This part joins a drone's leg to its ground skid. With the datum where the two axes cross, the skid is a level 16 mm tube with a 3.4 mm cross hole at the datum, square to both tubes. The leg is an 18 x 1 mm tube that leans 20° from upright, across the skid, and ends 10.3 mm short of the datum. Foam sleeves carry the skid, so the ground lies 15 mm below its axis, and the part must stay clear of it. A hard landing pushes up with 129 N. The owner replaces bent tubes himself, in mud and fertiliser; 400 are needed a year.

Two tubes of different size meet at right angles in a small space. PA12 sintered from powder gives both sockets and the blend between them in one piece with no tool, and it does not corrode.

On landing, 121 N runs along the leg. The tube's end presses on the floor of its socket with 121 / 53 = 2.3 MPa, and about 2 mm of nylon separates it from the skid.

The skid's sleeve is 40 mm long and 23 mm across. That leaves 3.4 mm of wall and keeps the sleeve 3.5 mm off the ground. An M3 bolt through the skid's hole stops it sliding and turning, with flat seats for head and nut.

The leg is held by a slit collar 24 mm across, pinched by another M3 bolt. Both bores have 0.2 mm of play for the printed surface, so a leg slides out once its bolt is undone and that of the skid's other leg: the skid and its two tees draw off both legs together. The skid must also lose the foam at one end, and is sawn through if it is too bent to slide.

CAD program (build123d, mm):

```python
"""Skid tee. Origin where the two tubes' axes cross; x runs along the skid and z up the leg, so z leans 20° from upright."""

from math import cos, radians
from build123d import *

CLEAR = {2.5: 2.9, 3: 3.4, 4: 4.5, 5: 5.5}
LEAD = 0.5
PRINT_FIT = 0.2  # play of a tube in a printed socket, on the diameter
PRINT_SLIT = 2.5
PLATE_Z = 440
NUT_SEAT_D = 8
SPLAY = 20
LEG_D = 18
LEG_SEAT = 10
SKID_Z = 15
SKID_D = 16
LEG_L = (PLATE_Z - SKID_Z) / cos(radians(SPLAY))
TEE_R, TEE_L, TEE_COLLAR, TEE_FLAT = 11.5, 40, (12, 18, 29), 10.5  # collar: radius, length, height of its middle
PRINT_LUG = 12  # width of a printed clamp's two lugs
LOW = (Align.CENTER, Align.CENTER, Align.MIN)
X, Y, Z = Vector(1, 0, 0), Vector(0, 1, 0), Vector(0, 0, 1)


def aim(at, way):
    """A place whose +z points along way."""
    return Plane(at, z_dir=way).location


def turned(profile):
    """A round piece from its half section of (radius, height)."""
    with BuildPart() as piece:
        with BuildSketch(Plane.XZ):
            Polygon(*profile, align=None)
        revolve(axis=Axis.Z)
    return piece.part


def boss(at, way, d, length):
    with Locations(aim(at, way)):
        Cylinder(d / 2, length, align=LOW)


def bore(at, way, d, depth, lead=0):
    mouth = [(d / 2 + lead, 0), (d / 2, lead)] if lead else [(d / 2, 0)]
    add(aim(at, way) * turned([(0, 0), *mouth, (d / 2, depth), (0, depth)]), mode=Mode.SUBTRACT)


def block(xs, ys, zs, mode=Mode.ADD):
    with Locations(tuple(sum(span) / 2 for span in (xs, ys, zs))):
        Box(*(abs(span[1] - span[0]) for span in (xs, ys, zs)), mode=mode)


def across(width):
    return (-width / 2, width / 2)


def pinch_line(radius):
    return radius + 3


def collar(d, radius, length, lug=10):
    """A printed slit collar along z, with its lugs toward +y and its bolt along x."""
    with BuildPart() as ring:
        Cylinder(radius, length)
        with BuildSketch(Plane.YZ):
            SlotCenterPoint((pinch_line(radius) / 2, 0), (pinch_line(radius), 0), lug)
        extrude(amount=PRINT_LUG / 2, both=True)
        Cylinder((d + PRINT_FIT) / 2, length, mode=Mode.SUBTRACT)
        for way in (1, -1):
            bore((0, 0, way * length / 2), -way * Z, d + PRINT_FIT, 1, LEAD)
        block(across(PRINT_SLIT), (0, 2 * radius), across(length), Mode.SUBTRACT)
        bore((-radius, pinch_line(radius), 0), X, CLEAR[3], 2 * radius)
    return ring.part


LEG_TUBE_L = round(LEG_L - 2 * LEG_SEAT)

radius, length, middle = TEE_COLLAR
with BuildPart() as tee:
    boss((-TEE_L / 2, 0, 0), X, 2 * TEE_R, TEE_L)
    chamfer(tee.edges().filter_by(GeomType.CIRCLE), 1)
    Cone(TEE_R - 0.5, radius - 0.3, middle - length / 2, align=LOW)
    with Locations((0, 0, middle)):
        add(collar(LEG_D, radius, length))
    bore((0, 0, LEG_L - LEG_SEAT - LEG_TUBE_L), Z, LEG_D + PRINT_FIT, middle)
    for way in (X, -X):
        bore(way * TEE_L / 2, -way, SKID_D + PRINT_FIT, TEE_L / 2, LEAD)
    bore((0, -TEE_R, 0), Y, CLEAR[3], 2 * TEE_R)
    for way in (Y, -Y):
        bore(way * TEE_FLAT, way, NUT_SEAT_D, 3)

result = tee.part
```
